On top of a pool robot, a thumb pushes this piece between off and on. It moves a magnet carrier that hangs below the deck.

Requirements, measured from the rear wall and floor of the deck's recess:
- recess 41.5 long and 19 wide, open above;
- slot through its 2.5 mm floor, 7.2 wide, from 17.7 to 37.9 from the rear wall;
- carrier under the floor, with a pocket 6.7 square, whose seat lies 5.1 below the recess floor and 21 from the rear wall at off; a 2.9 × 9.5 screw comes up through 2.5 mm of it;
- travel 13 mm forward to on, with a firm stop at both ends;
- about 4 N of thumb force, with wet hands;
- sun and chlorinated water, no grease;
- 20,000 a year.

Acetal slides on the deck without grease and takes a tapping screw, so one moulding does it. It must be a UV-stabilised copolymer: plain acetal chalks and turns brittle in the sun, and chlorine attacks the homopolymer sooner.

The body is 27.8 long and 18.4 wide, which leaves 0.3 on each side. A hump rises 10.6 above the recess floor to give a wet thumb something to push. It is hollow underneath, to avoid a thick lump that would sink.

A post 6.6 square goes down through the slot into the carrier's pocket. Being square, it keeps the carrier from turning on its single screw, which bites about 7 mm into the post.

At off, the post meets the slot's rear end. The body's rear face stays 0.7 clear of the recess there, so that is where I put the gate: its stub can't disturb the stop. At on, the front of the body meets the recess wall.

The model, in FreeCAD:

```python
"""Slider. The switch slider, with a square post that runs in the deck's slot.

Drawn at off, in the robot's coordinates: z points up and y to the rear. The recess has its rear wall at y = 79,
its floor at z = 220 and its middle at x = -106.
"""

import math
import FreeCAD as App
import Part
from FreeCAD import Vector

DRAFT = 0.7
SEAT_DRAFT = 0.55
SCREW_PILOT = 2.8
SMALL_PILOT = 2.3
SWITCH_X, SWITCH_HALF, SWITCH_Y, SWITCH_FLOOR, SWITCH_TRAVEL = -106.0, 9.5, (37.5, 79.0), 220.0, 13.0
SLIDER_END = SWITCH_Y[1] - 0.7  # its post is the stop at off, which leaves room for the gate's vestige on this end
SLIDER_CURVE = [(57, 224.2), (60.5, 225.6), (63.5, 229.4), (68, 230.6), (71.5, 228.4), (74, 226), (77, 225.2)]
POST_Y = 58.0
POST_W = 6.6
KEEPER_Z = 212.4


def lean(length, angle=DRAFT):
    return abs(length) * math.tan(math.radians(angle))


def post(x, y, z0, z1, d, angle=DRAFT):
    """An upright boss or core pin, d across at z0 and drafted toward z1."""
    return Part.makeCone(d / 2, d / 2 - lean(z1 - z0, angle), abs(z1 - z0), Vector(x, y, z0), Vector(0, 0, z1 - z0))


def pilot(x, y, z0, z1, d=SCREW_PILOT):
    """A cored hole for a tapping screw, with its mouth at z0."""
    return post(x, y, z0, z1, d + 0.1, SEAT_DRAFT)


def rounded(xs, ys, z, r=0.0, inset=0.0):
    """A level rectangle with round corners."""
    (x0, x1), (y0, y1) = sorted(xs), sorted(ys)
    x0, x1, y0, y1 = x0 + inset, x1 - inset, y0 + inset, y1 - inset
    if not r:
        return Part.makePolygon([Vector(x0, y0, z), Vector(x1, y0, z), Vector(x1, y1, z), Vector(x0, y1, z), Vector(x0, y0, z)])
    r -= inset
    k = r * (1 - math.sqrt(0.5))
    return Part.Wire([
        Part.LineSegment(Vector(x0 + r, y0, z), Vector(x1 - r, y0, z)).toShape(),
        Part.Arc(Vector(x1 - r, y0, z), Vector(x1 - k, y0 + k, z), Vector(x1, y0 + r, z)).toShape(),
        Part.LineSegment(Vector(x1, y0 + r, z), Vector(x1, y1 - r, z)).toShape(),
        Part.Arc(Vector(x1, y1 - r, z), Vector(x1 - k, y1 - k, z), Vector(x1 - r, y1, z)).toShape(),
        Part.LineSegment(Vector(x1 - r, y1, z), Vector(x0 + r, y1, z)).toShape(),
        Part.Arc(Vector(x0 + r, y1, z), Vector(x0 + k, y1 - k, z), Vector(x0, y1 - r, z)).toShape(),
        Part.LineSegment(Vector(x0, y1 - r, z), Vector(x0, y0 + r, z)).toShape(),
        Part.Arc(Vector(x0, y0 + r, z), Vector(x0 + k, y0 + k, z), Vector(x0 + r, y0, z)).toShape(),
    ])


def block(xs, ys, z0, z1, r=0.0, angle=DRAFT):
    """An upright block that has its sizes at z0 and is drafted toward z1."""
    return Part.makeLoft([rounded(xs, ys, z0, r), rounded(xs, ys, z1, r, lean(z1 - z0, angle))], True, True)


def side_wire(x, *runs):
    """A closed outline in side view: a list of (y, z) is a smooth curve, a single (y, z) a corner."""
    runs = [[Vector(x, *p) for p in (run if isinstance(run, list) else [run])] for run in runs]
    edges = []
    for run, after in zip(runs, runs[1:] + runs[:1]):
        if len(run) > 1:
            curve = Part.BSplineCurve()
            curve.interpolate(run)
            edges.append(curve.toShape())
        edges.append(Part.LineSegment(run[-1], after[0]).toShape())
    return Part.Wire(edges)


def across(x0, x1, *runs):
    """That outline, drawn out across the robot."""
    return Part.Face(side_wire(x0, *runs)).extrude(Vector(x1 - x0, 0, 0))


y0, y1 = SWITCH_Y[0] + SWITCH_TRAVEL, SLIDER_END
xs = (SWITCH_X - SWITCH_HALF + 0.3, SWITCH_X + SWITCH_HALF - 0.3)
slider = block(xs, (y0, y1), SWITCH_FLOOR, 232, 1.2, 1)
slider = slider.common(across(-120, -90, (y0 - 1, 223.6), SLIDER_CURVE, (y1 + 1, 225.2), (y1 + 1, 218), (y0 - 1, 218)))
hollow = block((xs[0] + 2, xs[1] - 2), (POST_Y + 5, y1 - 2), SWITCH_FLOOR, 232, 0, 1.5)
hollow = hollow.common(across(-120, -90, (62, 219), (62, 224), (65, 227.6), (68.5, 228), (73, 223.4), (80, 223), (80, 219)))
slider = slider.cut(hollow)
slider = slider.fuse(block((SWITCH_X - POST_W / 2, SWITCH_X + POST_W / 2), (POST_Y - POST_W / 2, POST_Y + POST_W / 2), SWITCH_FLOOR, KEEPER_Z + 2.5, 1)).removeSplitter()
slider = slider.cut(pilot(SWITCH_X, POST_Y, KEEPER_Z + 2.5, 222.6, SMALL_PILOT))

result = slider
Part.show(result)
```
